- One sheet of a servo motor's stator stack; 2.56 million a year.
- Outside: bonded into a housing seat of 35.08 mm.
- Inside: a rotor 20 mm across with ten poles and magnets 44.4 mm long, at up to 7,000 rpm. Peak torque is 1.3 Nm.
- Winding: twelve coils, each of 60 turns of 0.28 mm wire round its own tooth, laid by a needle from the bore. Slots are lined with 0.31 mm laminate.
- End insulators locate on the stack with four pegs of 1 mm at radius 16.1, at 60, 150, 210 and 300 degrees from the top.

Ten poles at 7,000 rpm make 583 Hz, so eddy loss asks for thin sheet: M270-35A, 0.35 mm, of which 128 make 44.8 mm, just over the magnets' length. At millions a year only a progressive die makes sense.

I stamp all twelve teeth as one ring. Loose teeth would wind fuller, but their joints would decide the roundness of a bore with little gap to spare. The bore is 20.7, which leaves 0.35 mm round the rotor. Teeth are 2.4 wide, and the ring behind the slots is 1.35 at its narrowest, a little over half a tooth. Slot mouths of 1.3 mm let the needle in, and 0.3 mm corners let the liner lie close.

The peg holes, 1.2 mm, sit where a tooth runs into the ring and iron is most plentiful. The outside is 35, js10; the seat's play takes up that scatter.

The part in CadQuery (millimetres):

```python
"""Stator lamination. +X points to the motor's top, from which the angles count."""

import math
import cadquery as cq

SLOTS = 12
SHEET = 0.35
SLOT_ANGLE = 360 / SLOTS
STATOR_D = 35
STATOR_BORE = 20.7
TOOTH_W, TOOTH_ROOT, TOOTH_NECK, SHOE_TIP, SLOT_MOUTH, SLOT_R = 2.4, 15.6, 11.3, 10.85, 1.3, 0.3
PEG_TEETH = (2, 5, 7, 10)
PEG_AT = 16.1
PEG_HOLE = 1.2


def polar(radius, angle):
    return radius * math.cos(math.radians(angle)), radius * math.sin(math.radians(angle))


def beside_tooth(along, aside):
    """A point given along and aside a tooth, as seen from the middle of the slot that follows it."""
    point = cq.Vector(*polar(along, -SLOT_ANGLE / 2)) + cq.Vector(*polar(aside, 90 - SLOT_ANGLE / 2))
    return point.x, point.y


SLOT_BACK = TOOTH_ROOT / math.cos(math.radians(SLOT_ANGLE / 2))
PEG_PLACES = [polar(PEG_AT, tooth * SLOT_ANGLE) for tooth in PEG_TEETH]


def slot_corners():
    """One slot about +X, from inside the bore round to it again, as (x, y)."""
    side = [(STATOR_BORE / 2 - 1, -SLOT_MOUTH / 2), (SHOE_TIP, -SLOT_MOUTH / 2),
            beside_tooth(TOOTH_NECK, TOOTH_W / 2), beside_tooth(TOOTH_ROOT, TOOTH_W / 2)]
    return [*side, (SLOT_BACK, 0), *((x, -y) for x, y in reversed(side))]


# Only the corners beside the teeth are rounded, and they lie well outside the slot's mouth
slot = (
    cq.Workplane("XY")
    .polyline(slot_corners()).close()
    .extrude(SHEET)
    .edges("|Z").filter(lambda e: abs(e.Center().y) > SLOT_MOUTH)
    .fillet(SLOT_R)
)

# The twelve teeth are stamped as one ring, not as loose segments
sheet = (
    cq.Workplane("XY")
    .circle(STATOR_D / 2)
    .circle(STATOR_BORE / 2)
    .pushPoints(PEG_PLACES)
    .circle(PEG_HOLE / 2)
    .extrude(SHEET)
)
for i in range(SLOTS):
    sheet = sheet.cut(slot.rotate((0, 0, 0), (0, 0, 1), (i + 0.5) * SLOT_ANGLE))

result = sheet
```
